Eight stretched pump tubes end in eight small saddles. This part holds the saddles, and is the handle by which a user draws the tubes tight.

Datum: midway between two ledges, at their height, on the tubes' line; y points away from the rotor.

- Ledges at x ±41 to ±51: a groove from y -4.2 to 3.5, then a lip 1.5 high. Walls stand at x ±51.
- Saddles: 7.6 wide, 8 pitch, y -3.6 to 9.8, 6 high. Each hangs on a 2.9 mm screw at y 6.2 from above and needs 8 mm of height adjustment. It must not turn.
- A 2.5 mm line rises from each at y 0.
- The tubes pull down with up to 45 N in all, for months.
- A switch at x -51.3, y -1, z 5.5 must sense a 3 x 4 magnet in this part.

It is autoclaved at 121 °C. 500 a year.

Months of pull and autoclaving call for a stiff plastic that stands steam: glass-filled PP. It is moulded, because slots, rooms and handle would take long to mill.

The two feet, 7 wide and 3.5 thick, span 101 mm and drop behind the lips; the tubes' own pull keeps them there. Between ledge and body, 22.5 N x 10 mm over 14.3 mm³ gives 16 MPa, low enough to limit creep.

The saddles' room is 14 high: 6 for the saddle and 8 for its adjustment. A wall 0.35 mm behind them, 0.2 mm at the top of their travel, stops them turning. The 2.5 mm roof has a hole for each screw and an open slot for each line, so lines slip in sideways.

Beyond that wall is a cup, open below, about 65 long, 15 wide and 9 deep, for the fingers that lift.

All rooms open along the tool's travel, with 1 to 3° of draft, so no slide is needed. The magnet drops into a boss on one foot, and its collar is melted over it.

The model, in CadQuery:

```python
"""Outlet anchor. Its cup is the handle that stretches the tubes. Its feet drop behind the ledges' lips, and tilt out of them when the cup is lifted.

In place, this part and its tubes close openings in the pump's guard, so the motors run only while its magnet lies before the switch.
staked: the magnet's collar is melted down into a lip; otherwise it stands as moulded."""

import cadquery as cq

CHANNELS = 8
TUBE_PITCH = 8
ANCHOR_DRAFT, SHUT_DRAFT = 1, 3  # of the rooms, and of the outside, where steel shuts on steel
ANCHOR_R = 1
OUTLET_FOOT, OUTLET_CUP, OUTLET_Y, OUTLET_WALL = (101, 7, 3.5), (72, 11.5), (-3.85, 13, 31), (3.4, 2.5)  # outlet anchor: its sides and its top
OUTLET_MAGNET, OUTLET_BOSS, MAGNET_SEAT = (3, 4), (6.4, 6.3), (3.2, 1.5)  # on the foot at -x, 13 mT at the switch; the seat and its floor
CUP_R = (3, 1.2)  # round of the cup's top edge, outside and inside
STAKE_HOLE, STAKE_COLLAR = 2, 4.4  # what stays open over the magnet, and the collar that is melted down onto it
SADDLE_Y = (-3.6, 9.8)
SADDLE_BOSS = (3, 6)
SADDLE_TRIM = 4
SADDLE_PLAY = 0.35
OUTLET_H = 2 * SADDLE_TRIM + SADDLE_BOSS[1] + OUTLET_WALL[1]
TENSION_Y = 6.2
TENSION_D = 2.9
LINE_SLOT = (3, 1)  # width of each outlet line's slot, and how far it lets the line lean over
TUBES = [(k - (CHANNELS - 1) / 2) * TUBE_PITCH for k in range(CHANNELS)]


def half(size):
    return (-size / 2, size / 2)


def tapered(xs, ys, h, radius=ANCHOR_R, draft=ANCHOR_DRAFT):
    """A drafted block that stands on the parting face, z = 0."""
    plan = cq.Sketch().rect(abs(xs[1] - xs[0]), abs(ys[1] - ys[0])).vertices().fillet(radius)
    return (
        cq.Workplane("XY", origin=(sum(xs) / 2, sum(ys) / 2, 0))
        .placeSketch(plan)
        .extrude(h, taper=draft)
    )


OUTLET_FOOT_Y = OUTLET_Y[0] + OUTLET_FOOT[1] / 2
OUTLET_MAGNET_AT = ((OUTLET_FOOT[1] - OUTLET_FOOT[0]) / 2, OUTLET_FOOT_Y)


def outlet_outside():
    (length, width, thick), (body, h), (y0, y1, y2) = OUTLET_FOOT, OUTLET_CUP, OUTLET_Y
    cup = (
        tapered(half(body), (y0, y2), h, radius=CUP_R[0] + 1, draft=SHUT_DRAFT)
        .faces(">Z").edges().fillet(CUP_R[0])
    )
    foot = (
        cq.Workplane("XY", origin=(0, OUTLET_FOOT_Y, 0))
        .slot2D(length, width)
        .extrude(thick, taper=SHUT_DRAFT)
    )
    boss = (  # the magnet's boss
        cq.Workplane("XY", origin=(*OUTLET_MAGNET_AT, 0))
        .circle(OUTLET_BOSS[0] / 2)
        .extrude(OUTLET_BOSS[1], taper=SHUT_DRAFT)
    )
    housing = tapered(half(body), (y0, y1), OUTLET_H, radius=2, draft=SHUT_DRAFT)
    return cup.union(foot).union(boss).union(housing)


def outlet_rooms():
    """The saddles' room, open toward the rotor, and the cup for the fingers."""
    (side, top), guide = OUTLET_WALL, SADDLE_Y[1] + SADDLE_PLAY
    xs = half(OUTLET_CUP[0] - 2 * side)
    cup = (
        tapered(xs, (guide + top, OUTLET_Y[2] - side), OUTLET_CUP[1] - top, radius=CUP_R[1] + 0.5)
        .faces(">Z").edges().fillet(CUP_R[1])
    )
    return cup.union(tapered(xs, (2 * OUTLET_Y[0], guide), OUTLET_H - top, radius=0.5))


def make_ring(bore, outside, length):
    """The magnet's collar, or the lip that it is melted into."""
    return cq.Workplane("XY").circle(outside / 2).circle(bore / 2).extrude(length)


staked = True

(seat, floor), top = MAGNET_SEAT, OUTLET_BOSS[1]
lip = top - floor - OUTLET_MAGNET[1]

line_slots = (
    cq.Workplane("XY", origin=(0, 0, OUTLET_H))
    .pushPoints([(x, OUTLET_Y[0] + LINE_SLOT[1]) for x in TUBES])
    .slot2D(-2 * OUTLET_Y[0] + LINE_SLOT[0], LINE_SLOT[0], 90)
    .extrude(-OUTLET_WALL[1])
)
tension_holes = (
    cq.Workplane("XY", origin=(0, 0, OUTLET_H))
    .pushPoints([(x, TENSION_Y) for x in TUBES])
    .circle(TENSION_D / 2 + 0.15)
    .extrude(-OUTLET_WALL[1])
)
magnet_seat = (
    cq.Workplane("XY", origin=(*OUTLET_MAGNET_AT, top))
    .circle(seat / 2)
    .extrude(-(top - floor))
)

if staked:
    ring = make_ring(STAKE_HOLE, seat, lip).translate((*OUTLET_MAGNET_AT, top - lip))
else:
    ring = make_ring(
        seat, STAKE_COLLAR, lip * (seat ** 2 - STAKE_HOLE ** 2) / (STAKE_COLLAR ** 2 - seat ** 2)
    ).translate((*OUTLET_MAGNET_AT, top))

result = (
    outlet_outside()
    .cut(outlet_rooms())
    .cut(line_slots)
    .cut(tension_holes)
    .cut(magnet_seat)
    .union(ring)
)
```
